- Carries a toy quadcopter's propeller and its gear. Heights are from the shaft's lower end.
- It runs at up to 7,200 rpm in two sintered bronze bushes of 1.5 bore, at heights 3.8 to 5.8 and 20.8 to 22.8.
- A plastic gear is pressed on the lower end and fills the space up to 3.5.
- A plastic propeller seat is pressed on from above once the shaft, with its gear, has been pushed up through both bushes. The seat starts at 22.8 and has room for up to 7 of shaft.
- Torque: 5 N mm at most in flight.
- In a crash, 10 N pushes sideways on the propeller, 16.7 above the upper bush. The shaft must stay straight.
- Dry indoor and fair-weather use, with no upkeep.
- 800,000 a year.

The crash load settles the material. At the upper bush 10 N makes 167 N mm, and a 1.47 mm shaft has a section modulus of 0.312 mm³, so it sees 535 MPa. Annealed stainless would stay bent. Stainless 420 hardened to 50 HRC stays straight and doesn't rust.

At 800,000 a year the blank is headed from wire, not turned. It is then hardened, and ground where it runs, to leave 0.03 mm of play in the bushes.

The shaft is 29.5 mm long. The top 3.6 mm are stepped down to 1.35 mm, so that the knurl which grips the seat can pass through the bushes without scoring them. At this step the nominal stress is 10 × 13.6 / 0.242 = 563 MPa, still safe. A smooth tip would be only 0.02 mm larger than the seat's 1.33 mm bore, too little to count on in a moulded piece, and the seat could slip on the shaft. So a straight knurl of 16 ridges, 3 mm long, sits just below the top chamfer. It is 1.43 mm across its crests, with 1.40 to 1.45 mm allowed: it bites 0.05 mm deep into the plastic all round, yet stays under the 1.47 mm that runs in the bushes. It is rolled before hardening, and leaves 1.35 mm between its ridges. Both ends have a 0.3 mm chamfer to start the pressed-on pieces straight.

CAD program (FreeCAD, mm):

```python
"""Rotor shaft."""

import FreeCAD as App
import Part
from FreeCAD import Vector

BUSH_BORE = 1.5
BUSH_PLAY = 0.03
SHAFT_D = BUSH_BORE - BUSH_PLAY
SHAFT_L = 29.5
SHAFT_CHAMFER = 0.3
SHAFT_TIP_D, SHAFT_TIP_L = 1.35, 3.6  # stepped down, so that its knurl passes the bushes
KNURL_D, KNURL_L, KNURL_RIDGES = 1.43, 3.0, 16  # across its crests, 1.40 to 1.45; straight, rolled before hardening

step = SHAFT_L - SHAFT_TIP_L
shaft = Part.makeCylinder(SHAFT_D / 2, step)
shaft = shaft.fuse(Part.makeCylinder(SHAFT_TIP_D / 2, SHAFT_TIP_L, Vector(0, 0, step))).removeSplitter()
rims = [e for e in shaft.Edges if min(abs(e.CenterOfMass.z), abs(e.CenterOfMass.z - SHAFT_L)) < 1e-4]
shaft = shaft.makeChamfer(SHAFT_CHAMFER, rims)

# the knurl that grips the propeller seat, just below the top chamfer
crest, low = KNURL_D / 2, SHAFT_L - SHAFT_CHAMFER - KNURL_L
profile = Part.makePolygon([
    Vector(crest, 0, low),
    Vector(crest - 0.1, 0.1, low),
    Vector(crest - 0.1, -0.1, low),
    Vector(crest, 0, low),
])
ridge = Part.Face(profile).extrude(Vector(0, 0, KNURL_L))
ridges = [ridge.rotated(Vector(0, 0, 0), Vector(0, 0, 1), i * 360 / KNURL_RIDGES) for i in range(KNURL_RIDGES)]
shaft = shaft.multiFuse(ridges).removeSplitter()

result = shaft
Part.show(result)
```
